- Backs the air side of a pump diaphragm, trips the reversing pin and passes the end-of-stroke load to a bumper.
- Datum: the end face of the rod, 15.8 mm in diameter, on which the plate sits. A 3/8-24 stud passes through into the rod.
- On its other side: the diaphragm's middle, 4 mm nitrile, squeezed to 3.5 mm by a 94 mm outer plate whose 22 mm hub lands on this part. Just outside 94 mm the rubber rolls, and it bends towards the air side as well.
- Bumper: 31 mm outside, round the rod. Load 7.9 kN.
- Pin: 4 mm, strikes at 34.3 mm radius on every cycle.
- Room at full stroke: the housing's floor is 3.2 mm from the datum, and the pin's boss 1.7 mm.
- Damp compressed air at 7 bar.
- 10,000 a year.

A flat disc would do the clamping, but its edge would cut the rubber that rolls beside it. So the outer few millimetres turn away from the diaphragm at 20°, over a 14 mm radius on the rubber side.

That alone is not enough, because a plain blanked rim would still end in a sharp corner. While air drives the plate outward, it holds the rubber off that corner. But when the air is let out at the end of that stroke, any pressure in the liquid pushes the rubber back towards the air side. The corner would then stand 18.4 mm beyond the rubber's outer clamp, which begins 30.5 mm outside the rim. Even a straight line between them slopes at 31°, and the slack rubber leaves the rim more steeply still, so it would bear on that corner. So the rim's corner on the rubber side has a 1.5 mm radius, pressed in the forming die. The part is blanked with its burrs towards the air side, and tumbled before plating so that the hole's burr doesn't hold it off the rod.

That rim uses up room. It reaches 1.9 mm past the rod's end face, which leaves 1.3 mm to the floor at full stroke for the bumper to give.

I choose S355 steel, 4.76 mm thick. It is about three times as stiff as aluminium, so a thin plate still presses the rubber near its rim, and it stands up to the pin striking one place. One thickness throughout lets the part be blanked and pierced in one die and then formed. Zinc plating protects it from damp air.

The outside is 94 mm, to match the outer plate, and the hole is 10 mm, clear of the 9.5 mm stud.

CAD program (FreeCAD, mm):

```python
"""Inner plate."""

import math
import FreeCAD as App
import Part
from FreeCAD import Vector

PLATE_R = 47
PLATE_T = 4.76
PLATE_HOLE = 10
EDGE_R = 1.5  # the rubber bears here, so the blanking burr faces the air side

# The plate's rim turns away from the diaphragm, on a radius of two thicknesses.
turn = math.radians(20)
corner, slope = PLATE_R - 4.5, math.tan(turn)
inner = corner - PLATE_T * math.tan(turn / 2)

# Distance from each corner to the ends of its arc
under = 2 * PLATE_T * math.tan(turn / 2)
over = 3 * PLATE_T * math.tan(turn / 2)
edge = EDGE_R * math.tan((math.pi / 2 - turn) / 2)

# Height of the rim's corner on the rubber side, before rounding
rim = PLATE_T + (corner - PLATE_R) * slope


def arc_middle(centre, radius, angle):
    return centre + Vector(radius * math.cos(angle), 0, radius * math.sin(angle))


# Centres of the bend, shared by both sides of the plate, and of the rounded edge
bend_centre = Vector(inner - under, 0, -2 * PLATE_T)
edge_centre = Vector(PLATE_R - EDGE_R, 0, rim - edge)
bend_angle = (math.pi - turn) / 2
edge_angle = (math.pi / 2 - turn) / 2

p1 = Vector(PLATE_HOLE / 2, 0, 0)
p2 = Vector(inner - under, 0, 0)
p3 = Vector(inner + under * math.cos(turn), 0, -under * math.sin(turn))
p4 = Vector(PLATE_R, 0, (inner - PLATE_R) * slope)
p5 = Vector(PLATE_R, 0, rim - edge)
p6 = Vector(PLATE_R - edge * math.cos(turn), 0, rim + edge * math.sin(turn))
p7 = Vector(corner + over * math.cos(turn), 0, PLATE_T - over * math.sin(turn))
p8 = Vector(corner - over, 0, PLATE_T)
p9 = Vector(PLATE_HOLE / 2, 0, PLATE_T)

profile = Part.Wire([
    Part.LineSegment(p1, p2).toShape(),
    Part.Arc(p2, arc_middle(bend_centre, 2 * PLATE_T, bend_angle), p3).toShape(),
    Part.LineSegment(p3, p4).toShape(),
    Part.LineSegment(p4, p5).toShape(),
    Part.Arc(p5, arc_middle(edge_centre, EDGE_R, edge_angle), p6).toShape(),
    Part.LineSegment(p6, p7).toShape(),
    Part.Arc(p7, arc_middle(bend_centre, 3 * PLATE_T, bend_angle), p8).toShape(),
    Part.LineSegment(p8, p9).toShape(),
    Part.LineSegment(p9, p1).toShape(),
])

result = Part.Face(profile).revolve(Vector(0, 0, 0), Vector(0, 0, 1), 360)
Part.show(result)
```
